If its control fails, a slider on three air bearings must not spin or run off its granite track. A buffer stops straight runs at 52 mm. This part, one round each bearing, must stop the bearing at 57 mm and so limit yaw.

Datum: the bearing's middle position on the granite, x away from the slider's middle, which is 168 mm inward.

- Bearing body: 50 mm across, anodised aluminium, side wall from 1 mm up; hose barbs on it from 11.6 mm up
- M4 threads in the granite: (-94,0), (10,±109)
- Motor coils: two rows running out from the slider's middle at ±60°, each 49.8 mm to either side of its middle line
- A terminal plate lies on top; its M2.5 screws reach 5 mm in at (1,120.7), (-21.5,133.7), (-14.8,149.4), (-5.3,165.9)

Full drive in yaw presses with 3 x 11 N x 0.12 m / 0.168 m / 3 = 8 N, plus impact. Thirty a year.

A flat plate with a round cut-out does this job. The cut-out has a radius of 82 mm, so the 25 mm radius of the body meets it after 57 mm. In yaw that is 2 x asin(28.5/168) = 19.5°.

Acetal is softer than the anodised body, so a knock marks the plate and not the bearing. It is laser-cut from 6 mm sheet, then drilled, countersunk and tapped in a jig.

At 6 mm the plate meets the lowest 5 mm of the body's wall, stays well under the hose barbs and gives the terminal screws their 5 mm of thread.

The cut-out is open for about 110° on the outer side. A slider that moves that way is caught by the plates at the other two bearings.

The straight edges run 1.2 mm clear of the coils. On one side an ear continues along the coils to carry the terminal plate. The three M4 screws are countersunk. Impact in yaw is still to be tested.

CAD program (build123d, mm):

```python
"""Crescent."""

from math import cos, radians, sin
from build123d import *

DOWN = (Align.CENTER, Align.CENTER, Align.MAX)
CLEAR = {2.5: 2.9, 3: 3.4, 4: 4.5, 5: 5.5, 6: 6.6, 12: 14}
SUNK_HEAD = 2.24  # ISO 10642 head, in screw diameters
BEARING_R, CRESCENT_R, CRESCENT_T, CRESCENT_SIDE, CRESCENT_OUT = 168, 82, 6, 51, 196
CRESCENT_HORN = [(41, 106), (54, 77), (46, 66)]
CRESCENT_EAR, CRESCENT_SCREWS = (232, 68), [(-94, 0), (10, -109), (10, 109)]
TERMINAL_AT = (234, -102)
TERMINAL_PLATE_SCREWS = [(-45, 16), (-45, 42), (-28, 44), (-9, 44)]


def polar(angle, x, y):
    """The point (x, y) turned about the origin."""
    a = radians(angle)
    return x * cos(a) - y * sin(a), x * sin(a) + y * cos(a)


def on_crescent(x, y):
    """A point beside a motor, as seen from the crescent on its clockwise side."""
    x, y = polar(60, x, y)
    return x - BEARING_R, y


def spots(places, points):
    return [place * Pos(*p) for place in places for p in points]


CRESCENT_TAPS = [on_crescent(TERMINAL_AT[0] + x, TERMINAL_AT[1] + y) for x, y in TERMINAL_PLATE_SCREWS]


def mouths(plane, points):
    plane = plane if isinstance(plane, Plane) else Plane.XY.offset(plane)
    return Locations(*spots([plane.location], points))


def drilled(plane, points, d, depth):
    with mouths(plane, points):
        Cylinder(d / 2, depth, align=DOWN, mode=Mode.SUBTRACT)


def countersunk(plane, points, m, through):
    drilled(plane, points, CLEAR[m], through)
    with mouths(plane, points):
        Cone(m / 2, SUNK_HEAD * m / 2, (SUNK_HEAD - 1) * m / 2, align=DOWN, mode=Mode.SUBTRACT)


nose, heel = on_crescent(36, -CRESCENT_SIDE), on_crescent(CRESCENT_OUT, -CRESCENT_SIDE)
ear_r, ear_y = CRESCENT_EAR
ear = [on_crescent(ear_r, -CRESCENT_SIDE), on_crescent(ear_r, -ear_y), on_crescent(CRESCENT_OUT, -ear_y)]
with BuildPart() as p:
    with BuildSketch():
        Polygon(*[(x, -y) for x, y in [nose, heel] + CRESCENT_HORN], *reversed([nose] + ear + CRESCENT_HORN), align=None)
        Circle(CRESCENT_R, mode=Mode.SUBTRACT)
    extrude(amount=CRESCENT_T)
    countersunk(CRESCENT_T, CRESCENT_SCREWS, 4, CRESCENT_T)
    drilled(CRESCENT_T, CRESCENT_TAPS, 2.5, CRESCENT_T)

result = p.part
```
